- Skeleton of a 1.5 kg robot head that nods 30° each way; 50 a year.
- Datum: tilt axis and middle; x forward, y left, z up, in mm.
- Bearing housings on outer faces at y=±117: 22 spigot, three M3 on a 36 circle.
- Servo inside the left face: M2.5 screws at x=-18 and -40, z=±17.3; two 4.1 pegs at x=-29, z=±10.
- A fixed 6 mm stop pin points into the left side, 30 ahead of the axis; stops at ±35°.
- Mounting plane for the face at x=95, M3 throughout: shell (±60, 10±70), screwed from the front; frame (±100, 10±20); circuit board (±80, 10±24); camera (±14, 59).
- Leads enter along the axis and run to the face.
- Room in the shell at x=95: 268 wide, 165 high, centred at z=10, corner radius 64; at x=-48: 248 wide, 147 high, centred at z=7, corner radius 58.
- Load: 60 N on the face, 138 ahead.

Two bearings on one axis and a flat plane for the face make a U. I bend it from a single 3 mm sheet of 5052, which takes a 3 mm inside radius without cracking.

The web's front lies at x = 95. Ears at top and bottom carry the shell's clearance holes, and the other face fixings are M3 threads. A 124 by 92 mm window in the web gives access to leads and servo, and each cheek has a second hole, 22 mm across, ahead of the bearing.

The stop costs no extra part. An arc slot, 7 mm wide and 30 mm from the axis, lets the pin travel 36 degrees each way, as half a millimetre of play at each end adds one. To stop at 35, the arc must end at 34 degrees each way before the part is made. The cheek is weakest there, with about 4.4 mm left above and below. A 60 N push at the face gives 6.8 N m and about 12 MPa, even if one cheek takes it alone.

The pegs get 4.5 mm holes, so the servo can be shifted into line with the bearing before its screws are tightened. The cheeks narrow to 50 mm toward the rear, clear of the shell.

CAD program (CadQuery, mm):

```python
"""Head chassis."""

from math import cos, radians, sin
import cadquery as cq

TILT_RANGE = 30
OVERRUN = 5
HEAD_RISE = 10
SERVO_HOLES = [(-18, 17.3), (-40, 17.3)]
TILT_PIN_D = 6
TILT_PIN_R = 30
SPACER_PEGS = [(-29, 10)]
PEG_HOLE = 4.5
CHEEK_OUT = 117
HEAD_T = 3
WEB_X = 95
TILT_PCD = 36
SKULL_SCREWS, BROW_SCREWS, FACE_SCREWS, CAMERA_UP = (60, 70), (100, 20), (80, 24), 49  # across and up, from the face's centre
CAMERA_POINTS = [(14, CAMERA_UP), (-14, CAMERA_UP)]
# The outside of one cheek, from the tilt axis: x towards the web
CHEEK = cq.Plane(origin=(-CHEEK_OUT, 0, WEB_X), xDir=(0, 0, -1), normal=(-1, 0, 0))


def both(points):
    """Points and their mirror images across the robot's middle."""
    return [(x, side * y) for x, y in points for side in (1, -1)]


def polar(radius, angle):
    return (radius * cos(radians(angle)), radius * sin(radians(angle)))


def make_head_chassis():
    """A U behind the face: x across, y up from the tilt axis, z back from the web's front. Its cheeks carry the tilt bearings."""
    depth, half = WEB_X + 48, 36
    top, low = HEAD_RISE + SKULL_SCREWS[1] + 6, HEAD_RISE - SKULL_SCREWS[1] - 6

    # Bent sheet
    inside = (
        cq.Workplane("XY", origin=(0, 0, HEAD_T))
        .box(2 * (CHEEK_OUT - HEAD_T), 2 * half, depth, centered=(True, True, False))
        .edges("|Y and <Z").fillet(HEAD_T)
    )
    part = (
        cq.Workplane("XY")
        .box(2 * CHEEK_OUT, 2 * half, depth, centered=(True, True, False))
        .edges("|Y and <Z").fillet(2 * HEAD_T)
        .cut(inside)
    )

    # Outline of the cheeks
    outline = (
        cq.Workplane("YZ")
        .polyline([(half, -1), (half, 20), (25, 70), (25, depth), (-25, depth), (-25, 70), (-half, 20), (-half, -1)])
        .close()
        .extrude(200, both=True)
        .edges("|X and >Z").fillet(6)
        .edges(cq.selectors.BoxSelector((-1, -40, 10), (1, 40, 80))).fillet(20)
    )
    part = part.intersect(outline)

    # Web and its window
    web = (
        cq.Workplane("XY")
        .polyline([(92, half), (68, top), (-68, top), (-92, half), (-92, -half), (-68, low), (68, low), (92, -half)])
        .close()
        .extrude(HEAD_T)
        .edges("|Z and (>Y or <Y)").fillet(6)
    )
    window = cq.Workplane("XY", origin=(0, -4, 0)).rect(124, 92).extrude(HEAD_T).edges("|Z").fillet(16)
    part = part.union(web).cut(window)

    # Screw holes in the web
    face = cq.Workplane("XY", origin=(0, HEAD_RISE, 0))
    for (across, up), diameter in ((SKULL_SCREWS, 3.4), (BROW_SCREWS, 3), (FACE_SCREWS, 3)):
        part = part.cut(face.rarray(2 * across, 2 * up, 2, 2).circle(diameter / 2).extrude(HEAD_T))
    part = part.cut(face.pushPoints(CAMERA_POINTS).circle(3 / 2).extrude(HEAD_T))

    # Holes through both cheeks: bearings, their screws, and cable openings
    across = -2 * CHEEK_OUT
    part = (
        part.cut(cq.Workplane(CHEEK).circle(22.2 / 2).extrude(across))
        .cut(cq.Workplane(CHEEK).polarArray(TILT_PCD / 2, 0, 360, 3).circle(3 / 2).extrude(across))
        .cut(cq.Workplane(CHEEK).pushPoints([(56, 0)]).circle(22 / 2).extrude(across))
    )

    # Servo's cheek: screws, spacer pegs and the slot for the tilt pin
    swing = TILT_RANGE + OVERRUN
    inner, outer = TILT_PIN_R - (TILT_PIN_D + 1) / 2, TILT_PIN_R + (TILT_PIN_D + 1) / 2
    slot = (
        cq.Workplane(CHEEK)
        .moveTo(*polar(inner, -swing))
        .threePointArc((inner, 0), polar(inner, swing))
        .tangentArcPoint(polar(outer, swing), relative=False)
        .threePointArc((outer, 0), polar(outer, -swing))
        .tangentArcPoint(polar(inner, -swing), relative=False)
        .close()
        .extrude(-HEAD_T)
    )
    return (
        part.cut(cq.Workplane(CHEEK).pushPoints(both(SERVO_HOLES)).circle(2.9 / 2).extrude(-HEAD_T))
        .cut(cq.Workplane(CHEEK).pushPoints(both(SPACER_PEGS)).circle(PEG_HOLE / 2).extrude(-HEAD_T))
        .cut(slot)
    )


result = make_head_chassis()
```
